Molten PETG leaves an extruder's barrel through this exchangeable tip and is laid down as a bead about 3 mm wide.

- Datum: the barrel's end face, positive into the barrel.
- The barrel is Ø30, with an M26 × 1.5 thread 15 mm deep, then a flat seat at 18 mm round its Ø20 bore. The seat is Ø24.5 outside.
- An insulating jacket of Ø58 ends level with the barrel, its edge bevelled by 8 mm. From 8 mm up, it reaches 37 mm from the axis on one side. The head leans by up to 30° over a flat bed, and only the tip may touch.
- The melt is at 230 °C and may push outward with 12.6 kN.
- No melt may reach the thread, and none may stand still and burn.
- It is changed with a spanner.
- 300 a year, without spares.

To keep melt out of the thread, the seal must lie ahead of it. A Ø24 nose presses on the barrel's seat at 18 mm, and the shoulder stays 0.5 mm clear of the barrel, so all the tightening force goes into the nose.

The entry is as wide as the barrel's bore, Ø20, and a 60° cone leads to a Ø6 bore, with no ledge where melt could stay. The outlet is Ø2, for a bead pressed out to about 3 mm.

Brass carries heat to the bare tip and is quick to turn. With about 9 mm of full thread, 12.6 kN shears it at some 36 MPa.

The tip reaches 28 mm below the barrel and tapers from Ø30 to Ø5. Seen from its edge, the jacket rises at 46° or more, so a lean of 30° clears the bed. Two flats, 27 mm across, take the spanner.

The part in build123d (millimetres):

```python
"""Nozzle. The barrel's end lies at z = 0. The nose seals on the seat ahead of the thread, and a cone leads on from the barrel's own bore"""

from math import radians, tan
from build123d import *

BORE = 20
BARREL_D = 30
NOZZLE_THREAD = (26, 15)
NOZZLE_SEAT, NOZZLE_NOSE, NOZZLE_GAP = 18, (24, 5.5), 0.5  # depth of the seat in the barrel; the nose that seals on it: diameter, length; the shoulder stays clear
RELIEF = (1.2, 3)
NOZZLE_LENGTH, NOZZLE_FLATS, NOZZLE_CONE, NOZZLE_BORE, ORIFICE = 28, 27, 60, (6, -20), 2  # the entry's angle; the bore: diameter, lower end


def section(*corners):
    """Half section of a round piece. A corner is (diameter, z), or (diameter, z, chamfer)."""
    points, outline = [Vector(c[0] / 2, c[1]) for c in corners], []
    for k, corner in enumerate(corners):
        neighbours = (points[k - 1], points[(k + 1) % len(points)])
        outline += [points[k] + (n - points[k]).normalized() * corner[2] for n in neighbours] if len(corner) > 2 else [points[k]]
    with BuildSketch(Plane.XZ) as sketch:
        Polygon(*outline, align=None)
    return sketch.sketch


def drill(places, d, depth, point=None):
    """Holes down from each place. With point, the diameter of the drill whose cone ends a blind hole."""
    end = [(point, -depth), (0, -depth - 0.3 * point)] if point else [(0, -depth)]
    hole(places, section((0, 0), (d, 0), *([] if point == d else [(d, -depth)]), *end))


def hole(places, half_section):
    cutter = Solid.revolve(half_section.face(), 360, Axis.Z)
    add([cutter.moved(p if isinstance(p, Location) else Location(p)) for p in places], mode=Mode.SUBTRACT)


thread, neck, relief = NOZZLE_THREAD[0], NOZZLE_THREAD[0] - 2 * RELIEF[0], RELIEF[1] - NOZZLE_GAP
(nose, length), (bore, end) = NOZZLE_NOSE, NOZZLE_BORE
with BuildPart() as nozzle:
    revolve(section((0, -NOZZLE_LENGTH), (5, -NOZZLE_LENGTH), (BARREL_D, -8), (BARREL_D, -NOZZLE_GAP), (neck, -NOZZLE_GAP), (neck, relief), (thread, relief), (thread, NOZZLE_SEAT - length - 1),
                    (nose, NOZZLE_SEAT - length), (nose, NOZZLE_SEAT, 0.3), (BORE, NOZZLE_SEAT), (0, NOZZLE_SEAT - BORE / 2 / tan(radians(NOZZLE_CONE / 2)))))
    drill([(0, 0, NOZZLE_SEAT)], bore, NOZZLE_SEAT - end, bore)
    drill([(0, 0, 0)], ORIFICE, NOZZLE_LENGTH)
    with Locations([(0, way * (NOZZLE_FLATS + 10) / 2) for way in (-1, 1)]):
        Box(BARREL_D, 10, 2 * NOZZLE_LENGTH, mode=Mode.SUBTRACT)

result = nozzle.part
```
